A steel tube across the tail of a robotic mower serves as its handle, and this part holds the tube's right end to the plastic tub. Measure from the lower of two M5 bolts, at the seat on the tub's fin. The upper bolt is 29 mm above it. The tube, 20 mm across, has its axis 30 mm behind and 10 mm above, and ends 54 mm outboard of the seat. A mud scraper plugs into the tube's end, and both have a 4 mm upright cross hole 45 mm outboard. When someone drags the mower backwards the bracket takes 160 N from the tube. Hands touch it, and it stays outdoors; 3,000 right-hand pieces are made a year.

The load enters well outboard of the bolts, so I give the tube a long sleeve and root it in a deep, hollow cheek. Glass-filled nylon, moulded with 3 mm walls, is stiff enough and pleasant to hold.

The cheek is 16 mm deep. Inside it two bosses of 11 mm reach the tub's seats, so the bolts clamp on solid plastic. The sleeve holds 41 mm of tube. Its bore is 20.2 mm at the outer end and opens inward for release, so the tube bears near the end, and a 4 mm cross hole takes the pin that locks tube and scraper.

A 7 mm radius blends the sleeve into the cheek. There 160 N × 38 mm gives only about 5 MPa. At the seats the 54 mm lever pulls each bolt with roughly 0.8 kN, well within an M5. The bosses bend most, with 8.6 N m on 209 mm³, or 41 MPa.

CAD program (build123d, mm):

```python
"""Right handle bracket, drawn where it stands on the mower: x points to the rear, y outboard, z up.

The lower bolt, at its seat on the tub's fin, lies at (119, 68, 117).
"""

import functools
import math
from build123d import *

WALL = 3
DRAFT = 1
BORE_DRAFT = 0.6
CLEAR = {3: 3.4, 3.5: 4, 4: 4.5, 4.2: 4.8, 4.8: 5.5, 5: 5.5, 6: 6.6, 8: 8.5}
BAR_X = 149
BAR_Z = 127
BAR_D = 20
BAR_END = 122
CHEEK = [(110, 159), (141, 152), (160, 142), (165, 124), (159, 108), (110, 104)]
CHEEK_Y = (68, 84)
LUG_Y = 68
LUG_BOLTS = [(119, 117), (119, 146)]
BAR_PIN_Y = 113
CHEEK_GROOVES, CHEEK_GROOVE, BOSS_BLEND = [(114, 130), (134, 156)], (4, 1.2), 7  # from x to x; width and depth
UP = Vector(0, 0, 1)


def tan(degrees):
    return math.tan(math.radians(degrees))


def peg(d, high, at=(0, 0, 0), way=UP, draft=DRAFT):
    """A boss or a cored hole: d across at its root, narrowing along its way."""
    plane = Plane(at, z_dir=way)
    return Solid.make_cone(d / 2, d / 2 - high * tan(draft), high, plane) if draft else Solid.make_cylinder(d / 2, high, plane)


def rod(d, long, at=(0, 0, 0), way=UP):
    return peg(d, long, at, way, 0)


def cheek_outline():
    with BuildSketch() as cheek:
        Polygon(*CHEEK, align=None)
        fillet([v for v in cheek.vertices() if v.X > CHEEK[0][0]], 9)
    return cheek.sketch


def handle_cheek(thick):
    with BuildPart() as cheek:
        with BuildSketch(Plane.XZ.offset(-CHEEK_Y[0])):
            add(cheek_outline())
        extrude(amount=thick, dir=(0, 1, 0), taper=DRAFT)
    return cheek.part


def cheek_core(deep):
    """What lies that deep under a cheek's rim."""
    with BuildPart() as core:
        with BuildSketch(Plane.XZ.offset(-CHEEK_Y[0])):
            add(cheek_outline())
            offset(amount=-deep)
        extrude(amount=CHEEK_Y[1] - CHEEK_Y[0], dir=(0, 1, 0))
    return core.part


def cheek_grooves():
    """The two sunk strips in a bracket's top edge."""
    wide, deep = CHEEK_GROOVE
    with BuildPart() as grooves:
        with BuildSketch(Plane.XY.offset(CHEEK[0][1] + 2)):
            for start, end in CHEEK_GROOVES:
                with Locations(((start + end) / 2, sum(CHEEK_Y) / 2)):
                    Rectangle(end - start, wide + 0.4)
        extrude(amount=BAR_Z - CHEEK[0][1], taper=DRAFT)
        add(cheek_core(deep), mode=Mode.SUBTRACT)
    return grooves.solids()


def bracket_boss():
    """The sleeve round the bar, which flares into the cheek."""
    long = BAR_END - CHEEK_Y[1]
    with BuildPart() as flared:
        with BuildSketch(Plane.XZ):
            with BuildLine():
                blend = RadiusArc((13.7 + BOSS_BLEND, 0), (13.7, BOSS_BLEND), BOSS_BLEND)
                Polyline(blend @ 1, (13.1, long), (0, long), (0, 0), blend @ 0)
            make_face()
        revolve(axis=Axis.Z)
    return (Plane((BAR_X, CHEEK_Y[1], BAR_Z), z_dir=(0, 1, 0)) * flared.part) & handle_cheek(BAR_END - CHEEK_Y[0])


@functools.cache
def make_right_handle_bracket(drilled=True):
    (inner, outer), out = CHEEK_Y, Vector(0, 1, 0)
    bar = Vector(BAR_X, outer, BAR_Z)
    with BuildPart() as bracket:
        add(handle_cheek(outer - inner))
        with BuildSketch(Plane.XZ.offset(-inner)):
            add(cheek_outline())
            offset(amount=-WALL)
            with Locations((CHEEK[0][0], (CHEEK[0][1] + CHEEK[-1][1]) / 2 - 0.5)):
                Rectangle(12, CHEEK[0][1] - CHEEK[-1][1] - 8.5)
        extrude(amount=outer - inner - WALL, dir=out, taper=DRAFT, mode=Mode.SUBTRACT)
        add([peg(11, outer - WALL - LUG_Y, (x, outer - WALL, z), -out) for x, z in LUG_BOLTS])
        add(bracket_boss())
        add(cheek_grooves(), mode=Mode.SUBTRACT)
        add(peg(BAR_D + 0.2, BAR_END - outer + WALL, bar + out * (BAR_END - outer), -out, -BORE_DRAFT), mode=Mode.SUBTRACT)
        add([peg(CLEAR[5], outer - LUG_Y, (x, outer, z), -out, -BORE_DRAFT) for x, z in LUG_BOLTS], mode=Mode.SUBTRACT)
        if drilled:
            add(rod(4, 40, (BAR_X, BAR_PIN_Y, BAR_Z - 20)), mode=Mode.SUBTRACT)
    return bracket.part


result = make_right_handle_bracket()
```
